An incubator makes its moisture from a bottle of sterile water that lies in the cabinet's lower front. The bottle needs a place of its own, apart from the wires behind the front panel.

From the centre of the panel's opening:
- Opening 416 x 77 mm in 1.5 mm steel.
- Pilot holes for 2.9 mm tapping screws at (±198, 43), (0, 43) and (±198, -43).
- Bottle 68 mm square, 272 mm long with its neck, 1.06 kg full. It lies on its side, with its foot 185 mm to the right.
- Its spike and tube joint reach 194 mm to the left and leave at the front.
- A deck lies 55 mm above the centre.
- The bottle is changed by hand from the front, about 90 mm straight out.
- Drips and wiping with ethanol.
- 1,500 a year.

The load is one kilogram, so 1 mm sheet is ample. I choose 304 because drips will stand in it. It is laser cut and folded into an open box, 414 mm wide, 74 mm high and 76 mm deep, which goes into the opening with 1 mm of play at each end.

Inside it is 72 mm high, 4 mm more than the bottle, so the bottle slides out without jamming. The depth takes the whole bottle behind the panel's face. The 412 mm inner width holds bottle, spike and tube joint one after another.

Only the upper and lower edges have flanges. They turn outward, lie on the panel's face and cover the opening's edge by 9.5 mm. Five 3.2 mm holes in them match the pilots. With no lip across the front, nothing obstructs the bottle or the tube; the bottle's weight keeps it in place. The folded corners aren't sealed, so this is a tray for drips, not a tank.

The part in CadQuery (millimetres):

```python
"""Bottle bay, from the middle of its back wall's outside: x to the right, y up, z to the user. The panel's face is z = 76."""

import cadquery as cq

THIN = 1
BAY, BAY_FLANGE, BAY_SCREW = (414, 74, 76), 48, (198, 43)
BAY_SCREWS = [(i * BAY_SCREW[0], j * BAY_SCREW[1]) for i, j in ((-1, 1), (0, 1), (1, 1), (-1, -1), (1, -1))]


def channel(width, length, deep, t):
    """A U along y that opens to +z; inside radius t."""
    inside = (
        cq.Workplane("XY", origin=(0, 0, t))
        .box(width - 2 * t, length, deep, centered=(True, True, False))
        .edges("|Y and <Z")
        .fillet(t)
    )
    return (
        cq.Workplane("XY")
        .box(width, length, deep, centered=(True, True, False))
        .edges("|Y and <Z")
        .fillet(2 * t)
        .cut(inside)
    )


def flanged_channel(width, length, deep, t, flange):
    """A U along x that opens to +z, with lips that turn out to y = +-flange."""
    y = width / 2
    half = [(y, 0), (y, deep), (flange, deep), (flange, deep + t), (y - t, deep + t), (y - t, t)]
    body = (
        cq.Workplane("YZ")
        .polyline(half + [(-a, b) for a, b in half[::-1]])
        .close()
        .extrude(length / 2, both=True)
    )
    # inside of the bends, then outside
    body = (
        body.edges("|X")
        .filter(lambda e: abs(e.Center().y) < y + t / 2 and t / 2 < e.Center().z < deep + t / 2)
        .fillet(t)
    )
    return (
        body.edges("|X")
        .filter(lambda e: abs(e.Center().y) < y + t / 2 and not t / 2 < e.Center().z < deep + t / 2)
        .fillet(2 * t)
    )


def tray(w, h, deep, t, flange):
    """A sheet on z = 0 with four edges folded up; the upper and lower one have a lip."""
    ends = channel(w, h - 4 * t, deep, t)
    return ends.union(flanged_channel(h, w - 4 * t, deep, t, flange))


result = (
    tray(*BAY, THIN, BAY_FLANGE)
    .faces(">Z")
    .workplane(origin=(0, 0, 0))
    .pushPoints(BAY_SCREWS)
    .hole(3.2, 5)
)
```
